When a gantry's beam is raised or lowered by hand, it should slide on its two aluminium posts without scoring them, jamming or leaning. One sliding piece is needed per post, 400 a year.

Heights in mm from the beam's middle:
- It lies in a plate's channel, 36.05 wide and from -50 to +49 high, and must hold the post's face 5 from the channel's floor. The plate has M3 threads at (11, -22) and (-11, 22), for button screws M3 x 8 with heads 1.65 high.
- The post has a central slot 8.2 wide; its lips are 4.5 thick.
- Two M6 clamping bolts pass at -40 and +38 into nuts in that slot. The nuts are 12 long and must stay straight while loose. Their necks, 7.8 wide and as long as the nuts, lie between the slot's lips.
- A fixed nut lower in the slot ends the travel. With its locking screw it fills the slot up to 2.2 below the post's face, and the piece's lower end passes over it.
- The posts are 554 apart.

Acetal slides dry on aluminium and doesn't mark it. The piece is milled from sheet, with the rib and the sliding face in one clamping so that they are true to each other.

The body is 36 × 99 × 5 mm. A rib 8.15 wide and 4 high runs in the post's 8.2 slot. With its short lower piece it guides over 82 mm, so 0.05 mm of play lets the beam lean by 0.05 × 554 / 82 = 0.34 mm from post to post. That holds only for a slot of exactly 8.2, and an extruded slot can be 0.1 mm or more off: 0.1 narrower and the rib jams, 0.1 wider and the lean is 0.15 × 554 / 82 = 1.0 mm. Before a batch is milled, its posts' slots must be measured and the rib made 0.05 mm narrower than the narrowest.

The main rib stops 0.2 mm short of each nut. While the bolts are loose, the slot itself keeps the nuts straight: their necks have 0.4 mm of play over 12 mm, so they turn by at most 1.9°, or 2.4° in a slot 0.1 mm wider. At the lower end the rib is only 2 high, because it has to pass over the fixed nut, with 0.2 to spare.

The M3 button heads sit in counterbores 2.5 deep, 0.85 mm clear of the post. Cap heads, 3 high, would stand out and score it. The bolts have 6.6 mm holes.

The part in OpenSCAD (millimetres):

```openscad
// Glide. It slides on the post's face, and its rib guides it in the post's slot.

$fn = 96;

// [thread, diameter]
CLEAR = [[3, 3.4], [4, 4.5], [5, 5.5], [6, 6.6], [8, 9]];
SINK = [[3, 6.5], [4, 8], [5, 10], [6, 11], [8, 14]];
SLOT = 8.2;
POST_PLATE_Z = [-50, 49];
POST_BOLT_Z = [-40, 38];
GLIDE_W = 36;
GLIDE_T = 5;
GLIDE_RIB = [SLOT - 0.05, 4];
GLIDE_SCREWS = [[11, -22], [-11, 22]];  // y, z
SLIDE_NUT_L = 12;  // length of the nuts in the post's slot
eps = 0.01;

wide = GLIDE_RIB[0];
high = GLIDE_RIB[1];
nut = SLIDE_NUT_L / 2 + 0.2;

function span(size) = [-size / 2, size / 2];

// A box between two values on each axis.
module block(x, y, z) {
    translate([x[0], y[0], z[0]])
        cube([x[1] - x[0], y[1] - y[0], z[1] - z[0]]);
}

// Holes along x, between two values of x, at points [y, z].
module drill(d, x, points) {
    for (p = points)
        translate([x[0], p[0], p[1]])
            rotate([0, 90, 0])
                cylinder(d = d, h = x[1] - x[0]);
}

// Screw holes through the plate, with the heads sunk into its front.
module counterbore(m, sink, points) {
    drill(lookup(m, CLEAR), [-eps, GLIDE_T + eps], points);
    drill(lookup(m, SINK), [GLIDE_T - sink, GLIDE_T + eps], points);
}

difference() {
    union() {
        block([0, GLIDE_T], span(GLIDE_W), POST_PLATE_Z);
        block([GLIDE_T, GLIDE_T + high], span(wide), [POST_BOLT_Z[0] + nut, POST_BOLT_Z[1] - nut]);
        block([GLIDE_T, GLIDE_T + high / 2], span(wide), [POST_PLATE_Z[0], POST_BOLT_Z[0] - 4]);  // lower, so that it passes over the stop nut
    }
    drill(lookup(6, CLEAR), [-eps, GLIDE_T + eps], [for (z = POST_BOLT_Z) [0, z]]);
    counterbore(3, GLIDE_T / 2, GLIDE_SCREWS);
}
```
